At the back of a model safe's combination lock, one fixed part carries a still axle for two discs and stops the lever shaft from being pulled out through the door, with up to 30 N. Its place is 26 to 30 mm behind the door's rear face; from the dial's axis, the axle is a cross of two 10 x 4 mm strips at 0, the shaft, 10.8 mm across its corners with a 14 mm head behind, is at 50 mm, and two horizontal plates face each other 23 mm above and below, with 5.9 x 4 mm slots centred at -33 and 30 mm. The door swings on a pin at -66 mm, 4.5 mm in front of that rear face, and the safe's frame edge passes 130 mm from the pin. Yearly need: 20,000, without glue.

This is a flat plate of 4 mm birch plywood, laser-cut so that the axle's opening and the tabs are true to each other.

The axle's opening is a cross 9.9 mm each way. It grips the 10 mm strips and keeps them from turning. The shaft gets a round 11.3 mm hole, which lets its corners turn and still leaves the 14 mm head a rim to bear on.

Four 6 mm tabs press into the slots. The shaft lies 20 mm beyond the nearer pair, so a 30 N pull bends the plate there: 30 x 20 / (46 x 4² / 6) is about 5 MPa, which is little for plywood.

The plate ends at 58 mm. Its rear corner then swings 128.7 mm from the hinge pin and passes the frame's edge with about 1.3 mm to spare.

CAD program (OpenSCAD, mm):

```openscad
// Rear plate. Holds the fixed axle of the two free discs.

$fn = 96;

T = 4;  // birch plywood, sanded and sorted to 3.8 to 4; joints grip on cut sizes, never on the thickness
FIT = 0.1;      // a slot is this much shorter than its tab,
LEAD_IN = 0.5;  // and the tab's tip is rounded
ARM = 5;
CROSS_BORE = 11.3;
SHAFT_X = 50;
PACK_Z = 23;
PACK_TAB = 6;
PLATE_TABS = [-33, 30];  // centres, at the slots in the two horizontal plates
PLATE_FOOT = 40.5;
PLATE_END = 58;
PLATE_LOW = -14;
PLATE_HIGH = 20;

// Strips across the plate; each end stands out as a tab.
module tabs(places, width) {
    for (x = places)
        translate([x, 0])
            offset(r = LEAD_IN)
                offset(delta = -LEAD_IN)
                    square([width, 2 * (PACK_Z + T)], center = true);
}

module cross_hole() {
    length = 2 * ARM - FIT;
    square([length, T], center = true);
    square([T, length], center = true);
}

// Stands between the two horizontal plates, threaded on the lever's shaft.
module fixed_plate(tab_places) {
    left = tab_places[0] - PACK_TAB;
    difference() {
        polygon([
            [left, -PACK_Z],
            [PLATE_FOOT, -PACK_Z],
            [PLATE_FOOT, PLATE_LOW],
            [PLATE_END, PLATE_LOW],
            [PLATE_END, PLATE_HIGH],
            [SHAFT_X, PACK_Z],
            [left, PACK_Z],
        ]);
        translate([SHAFT_X, 0])
            circle(d = CROSS_BORE);
    }
    tabs(tab_places, PACK_TAB);
}

linear_extrude(height = T)
    difference() {
        fixed_plate(PLATE_TABS);
        cross_hole();
    }
```
